A gearmotor lies folded back beside a worm and drives it through a pair of gears. This part joins motor and worm housing and closes the worm's grease room. The datum is the worm's axis on the housing's end face.

- Housing: 32 mm bore, with a bearing's outer ring 3 mm below the face, to be held there against the worm's thrust of up to 780 N. A circlip turns in front of the bearing. M5 threads at (13.5, 23.4) and (−13.5, −23.4).
- Worm shaft: 12 mm, with a 12 × 22 × 7 lip seal.
- Motor, on the housing's side: axis at (25.8, −36.9), 25 mm boss 2.5 mm high, four M4 on a 32 mm circle.
- Gears run on the other side, from 9 mm off the face, and load the shafts sideways with up to 79 N.
- Gear cover: M4 screws at (30.1, 10.9) and (12.3, −65.9).
- 1,500 a year, outdoors.

Gear centres must stay true, so both shaft locations belong in one piece. I mill it from 6061-T6 plate in an outline that wraps tightly round the two shafts and the screws.

A 3 mm pilot of 31.95 mm enters the housing's bore. It centres the plate on the worm and traps the bearing's outer ring. Inside the pilot a 26 mm recess clears the circlip. The lip seal presses into a 22 mm seat behind it and stops against a 1 mm lip. The motor's boss sits in a through hole of 25.05 mm. Both pilots have play, so the faces to housing and motor are bedded on flange sealant.

The thickness is 8 mm, because the heads that hold plate and motor have to vanish under the gears. M5 heads sit on 2.7 mm of metal and M4 heads on 3.7 mm. Both end 0.3 mm below the surface, which leaves 1.3 mm to the gears. The gear load of 79 N is small for these sections. The worm's thrust of 780 N is ten times that and bends the plate between its two M5 screws, 54 mm apart, with at most 780 × 54 / 4 = 10,500 N mm. Beside the seal's seat at least 32 mm of the 8 mm plate remain, or 32 × 8² / 6 = 341 mm³. That makes 31 MPa, against a yield of 240 MPa, and each screw takes 390 N.

The part in CadQuery (millimetres):

```python
"""Motor plate."""

import math
import cadquery as cq


def sin(degrees):
    return math.sin(math.radians(degrees))


def cos(degrees):
    return math.cos(math.radians(degrees))


def polar(radius, angle, centre=(0, 0)):
    return centre[0] + radius * cos(angle), centre[1] + radius * sin(angle)


EDGE = 0.5  # lead-in chamfers
SLIP = 0.05  # play of a pilot: taken off the plate's own, added to the hole for the motor's boss
CLEAR = {3: 3.4, 4: 4.5, 5: 5.5, 6: 6.6}
FIXED_BEARING = (12, 32, 10)
WORM_SEAL = (12, 22, 7)  # DIN 3760
MOUNT_RADIUS = 27
MOUNT_ANGLES = (-60, 120)
MOUNT_EAR = 5.5
PILOT = 3
MOTOR_BOSS = 25
MOTOR_CIRCLE = 32
ADAPTER_BORE = 20
CLIP_ROOM = 26
SPUR_MODULE = 1.5
SPUR_TEETH = 30
SPUR_ANGLE = 55
SPUR_CENTRES = SPUR_MODULE * SPUR_TEETH
PLATE_T = 8
PLATE_R = 27
GEAR_COVER_EAR = 5.5
PAN_MOTOR = polar(SPUR_CENTRES, SPUR_ANGLE)
GEAR_COVER_SCREWS = [polar(PLATE_R + 5, -20), polar(PLATE_R + 5, 115, PAN_MOTOR)]
GEAR_COVER_THREAD = 4


def belt_round(circles):
    """The outline that a taut band encloses round circles (x, y, radius), given anticlockwise."""
    normals = [math.degrees(math.atan2(b[1] - a[1], b[0] - a[0]) - math.acos((a[2] - b[2]) / math.dist(a[:2], b[:2]))) for a, b in zip(circles, circles[1:] + circles[:1])]
    band = cq.Workplane("XY").moveTo(*polar(circles[0][2], normals[-1], circles[0]))
    for k, (c, after) in enumerate(zip(circles, circles[1:] + circles[:1])):
        middle = normals[k - 1] + (normals[k] - normals[k - 1]) % 360 / 2
        band = band.threePointArc(polar(c[2], middle, c), polar(c[2], normals[k], c))
        band = band.lineTo(*polar(after[2], normals[k], after))
    return band.close()


def spin(outside, at=(0, 0)):
    """Revolves the profile (diameter, z), with z rising, about the vertical through a point."""
    corners = [(0, outside[0][1]), *[(d / 2, z) for d, z in outside], (0, outside[-1][1])]
    return cq.Workplane("XZ", origin=(*at, 0)).polyline(corners).close().revolve(360, (0, 0), (0, 1))


MOUNT_SCREWS = [polar(MOUNT_RADIUS, -a) for a in MOUNT_ANGLES]  # on the housing's end face
MOTOR_SCREWS = [polar(MOTOR_CIRCLE / 2, 45 + 90 * k) for k in range(4)]
SEAL_SEAT = [(CLIP_ROOM, -PILOT), (CLIP_ROOM, -1), (WORM_SEAL[1] + 2 * EDGE, -1), (WORM_SEAL[1], -1 + EDGE), (WORM_SEAL[1], WORM_SEAL[2])]  # the circlip's recess, then the seal's seat
BOSS_SEAT = MOTOR_BOSS + SLIP
PLATE_MOTOR = (PAN_MOTOR[0], -PAN_MOTOR[1])  # on the housing's end face
PLATE_EARS = [(x, -y) for x, y in GEAR_COVER_SCREWS]
PLATE_SHAPE = [(0, 0, PLATE_R), (*MOUNT_SCREWS[1], MOUNT_EAR + 0.5), (*PLATE_EARS[1], GEAR_COVER_EAR), (*PLATE_MOTOR, PLATE_R), (*PLATE_EARS[0], GEAR_COVER_EAR), (*MOUNT_SCREWS[0], MOUNT_EAR + 0.5)]
PLATE_MOTOR_SCREWS = [(PLATE_MOTOR[0] + x, PLATE_MOTOR[1] + y) for x, y in MOTOR_SCREWS]
MOUNT_SEAT, MOTOR_SEAT = 2.7, 3.7

pilot = cq.Workplane("XY").circle((FIXED_BEARING[1] - SLIP) / 2).extrude(-PILOT).faces("<Z").chamfer(EDGE)

plate = (
    belt_round(PLATE_SHAPE)
    .extrude(PLATE_T)
    .union(pilot)
    .cut(spin([*SEAL_SEAT, (ADAPTER_BORE, WORM_SEAL[2]), (ADAPTER_BORE, PLATE_T)]))
    .cut(spin([(BOSS_SEAT + 2 * EDGE, 0), (BOSS_SEAT, EDGE), (BOSS_SEAT, PLATE_T)], at=PLATE_MOTOR))
)

# threads are plain, at their major diameter
plate = (
    plate.faces(">Z")
    .workplane(origin=(0, 0, PLATE_T))
    .pushPoints(MOUNT_SCREWS)
    .cboreHole(CLEAR[5], 9, PLATE_T - MOUNT_SEAT)
    .pushPoints(PLATE_MOTOR_SCREWS)
    .cboreHole(CLEAR[4], 7.5, PLATE_T - MOTOR_SEAT)
    .pushPoints(PLATE_EARS)
    .hole(GEAR_COVER_THREAD)
)

result = plate
```
